Three belt pulleys sit on the upper end of a keyed shaft that turns at 300 rpm and drives a knitting machine's yarn and elastane feeders. The top pulley has to run well above the other two. This part keeps the distance.

Measured from the upper face of the second pulley, the third one's hub starts at 74 mm. The hub below is 70 mm across, the one above only 33 mm, with a 25 mm bore. The shaft is 24.98 mm in diameter. The third pulley's key, 8 mm wide and 3 mm proud of the shaft, is already in place when the parts are slid on from above, and its lower end stands at 68 mm.

One screw in the shaft's end clamps the whole stack with up to 25 kN. There is lint in the air. 120 a year.

Length decides this part: 74 mm between two faces that have to be square, since the screw clamps the pulleys through them. It is a sleeve turned from 6061-T6 bar and faced to length.

The bore is 25.1 mm, to slide on the shaft. The outside is 42 mm, so the upper pulley's 33 mm hub rests on it all round. That hub is the smallest contact: 25,000 N / 300 mm² = 83 MPa, which this aluminium bears.

A keyway 8 mm wide and 3.3 mm deep is broached through the whole length. The sleeve itself has no torque to pass on, but it must slide down over the upper key, and that key still reaches 6 mm into it when it is home. With a plain bore it could not be fitted.

Both ends have 0.5 mm chamfers inside and out.

CAD program (CadQuery, mm):

```python
"""Wheel spacer."""

import cadquery as cq

KEYS = {25: (8, 7, 4, 3.3), 35: (10, 8, 5, 3.3), 38: (10, 8, 5, 3.3)}  # keyed shaft: width, height, depth in shaft and hub
UPPER_RING, ELASTANE_RING = (1190, 1986), (1360, 2030)  # outer radius, height of the middle
FEEDER_TIERS = (31, 66)
ELASTANE_TIER = 135
WHEEL_H = 37
RIGHT_WHEEL_Z = UPPER_RING[1] + FEEDER_TIERS[0] - WHEEL_H / 2
TOP_WHEEL_Z = ELASTANE_RING[1] + ELASTANE_TIER - WHEEL_H / 2


def hub_keyway(d, z0, z1):
    width, _, _, depth = KEYS[d]
    return (
        cq.Workplane("XY", origin=(0, 0, z0))
        .box(d / 2 + depth, width, z1 - z0, centered=(False, True, False))
    )


def ring(bore, d, height):
    return (
        cq.Workplane("XY")
        .circle(d / 2)
        .circle(bore / 2)
        .extrude(height)
        .edges("%CIRCLE")
        .chamfer(0.5)
    )


height = TOP_WHEEL_Z - RIGHT_WHEEL_Z - 2 * WHEEL_H

result = ring(25.1, 42, height).cut(hub_keyway(25, 0, height))
```
